Two pins a caliper keep the brake pads from dropping out of their pocket. Braking force doesn't reach them, since the pads bear on the caliper itself. What remains is the weight of two 420 g pads, shaken by rough ground, and the coil springs that sit round the pins between the pads.

From the disc's mid-plane, the caliper is 47 mm thick to each side and drilled 6.2 mm right through. The pocket in its middle is 60 mm wide. The pad backs have slots 6.4 mm wide, and the springs have a bore of 7.6 mm. A mechanic must be able to take the pin out from one side with pliers, after years of mud and salt, and a standard 2 x 12 mm split pin is to keep it in. Make it cheap: we use 12,000 a year.

Cheap at 12,000 a year means cold heading: a 6 mm wire of C10C with a head formed on one end, then zinc plated against the salt. The head is 9 mm across and 5 mm high. It takes 1.9 wire diameters of material, which heads in one go without buckling.

The load is small. Two pads shaken at 5 g weigh about 40 N, which a 6 mm pin carries easily over the 60 mm pocket. It slides freely in the 6.2 mm holes and inside the springs.

Under the head it is 101 mm long, so it passes through the 94 mm caliper and stands out 7 mm. The 2 mm cross hole is 50 mm from the mid-plane. The split pin therefore stands 2 mm clear of the casting, and pliers can get at it. A 1 mm taper on the tip helps it find the pad slots.

The part in FreeCAD (millimetres):

```python
"""Pad pin."""

import FreeCAD as App
import Part
from FreeCAD import Vector

BRIDGE_T = 47
PIN_D = 6
SPLIT_Z = BRIDGE_T + 3

PAD_PIN = [(0, -SPLIT_Z - 4), (PIN_D - 1, -SPLIT_Z - 4), (PIN_D, -SPLIT_Z - 3), (PIN_D, BRIDGE_T), (9, BRIDGE_T), (9, BRIDGE_T + 5), (0, BRIDGE_T + 5)]

points = [Vector(d / 2, 0, z) for d, z in PAD_PIN]
profile = Part.Face(Part.makePolygon(points + [points[0]]))
pin = profile.revolve(Vector(0, 0, 0), Vector(0, 0, 1), 360)

top_edges = [
    e for e in pin.Edges
    if all(abs(v.Z - (BRIDGE_T + 5)) < 1e-6 for v in e.Vertexes)
]
pin = pin.makeFillet(1, top_edges)

split_hole = Part.makeCylinder(
    1, PIN_D + 2, Vector(0, -(PIN_D + 2) / 2, -SPLIT_Z), Vector(0, 1, 0)
)

result = pin.cut(split_hole)
Part.show(result)
```
